- Carries one end of a cast machine table on the side wall of a sheet cabinet. One design has to serve left and right.
- Datum: middle of the wall's inner face, at the table's seat plane.
- Wall: 501 mm long inside, with 6 mm bend radii at the front corners.
- Table: two 32 mm seats, 445 mm apart and 29.5 mm in from the wall, each with an M12 thread from below. An 8 mm pin hangs down on the same line, 100 mm off the middle: towards the back on the right, towards the front on the left.
- The seat plane must be square to the pads of the spindle's guide in the same cabinet.
- A moving arm rises to 21 mm below the seat plane and comes within 11.5 mm of the right wall.
- Load: half a 90 kg table, 441 N, plus 1000 N at the middle of the table's end, 1000 x 1035 / 900 = 1150 N. Together 1.6 kN.
- 2,400 a year.

An angle suits the space: a box section would fill the room that the moving arm needs. This one is 60 x 60 x 6 mm S235, sawn to 488 mm. Its upright leg leaves 5.5 mm beside the arm.

- **Length.** It stops 6.5 mm short of each end of the wall, clear of the 6 mm bends.
- **Seat machined after welding.** Welding pulls the frame, so 1 mm comes off the top leg afterwards, in one set-up with the guide's pads. That makes the table square to the spindle's guide.
- **Strength.** The skimmed leg is 5 mm thick. Each seat takes 800 N at 23.5 mm from the upright leg. Counting only the seat's 32 mm of width, 18,800 / 133 gives 141 N/mm², under the 235 at which the steel yields.
- **Holes.** Two of 13.5 mm pass the M12 bolts, and one of 8.3 mm takes the pin. Turned end for end, the same rail fits the other wall.

The seat is masked when the cabinet is coated.

CAD program (CadQuery, mm):

```python
"""Side rail.

Origin: middle of the wall's inner face, 1 mm above the table's seat plane. x runs along the wall, y down, z into the cabinet.
"""

import cadquery as cq

CLEARANCE = {4: 4.5, 5: 5.5, 6: 6.6, 8: 9, 10: 11, 12: 13.5}  # ISO 273 holes
PAD_X = 450
PAD_PITCH = 445
TABLE_PIN_OFF = 100
TABLE_PIN = (8, 24)
TABLE_PIN_PLAY = 0.3
CAB_W = 965
WALL = 3
SIDE_RAIL = 60
SIDE_RAIL_T = 6
SIDE_RAIL_L = 488
RAIL_SKIM = 1
ROOM_X = CAB_W / 2 - WALL

# Rolled angle along x, its heel on the axis until the seat is skimmed, its legs toward +y and +z.
rail = (
    cq.Workplane("YZ")
    .polyline([
        (RAIL_SKIM, 0),  # the table's seat, square to the guide's pads
        (SIDE_RAIL, 0),
        (SIDE_RAIL, SIDE_RAIL_T),
        (SIDE_RAIL_T, SIDE_RAIL_T),
        (SIDE_RAIL_T, SIDE_RAIL),
        (RAIL_SKIM, SIDE_RAIL),
    ])
    .close()
    .extrude(SIDE_RAIL_L / 2, both=True)
)

result = (
    rail
    .copyWorkplane(cq.Workplane("XZ", origin=(0, RAIL_SKIM, ROOM_X - PAD_X)))
    .pushPoints([(-PAD_PITCH / 2, 0), (PAD_PITCH / 2, 0)])
    .hole(CLEARANCE[12], SIDE_RAIL_T)
    .pushPoints([(TABLE_PIN_OFF, 0)])
    .hole(TABLE_PIN[0] + TABLE_PIN_PLAY, SIDE_RAIL_T)
)
```
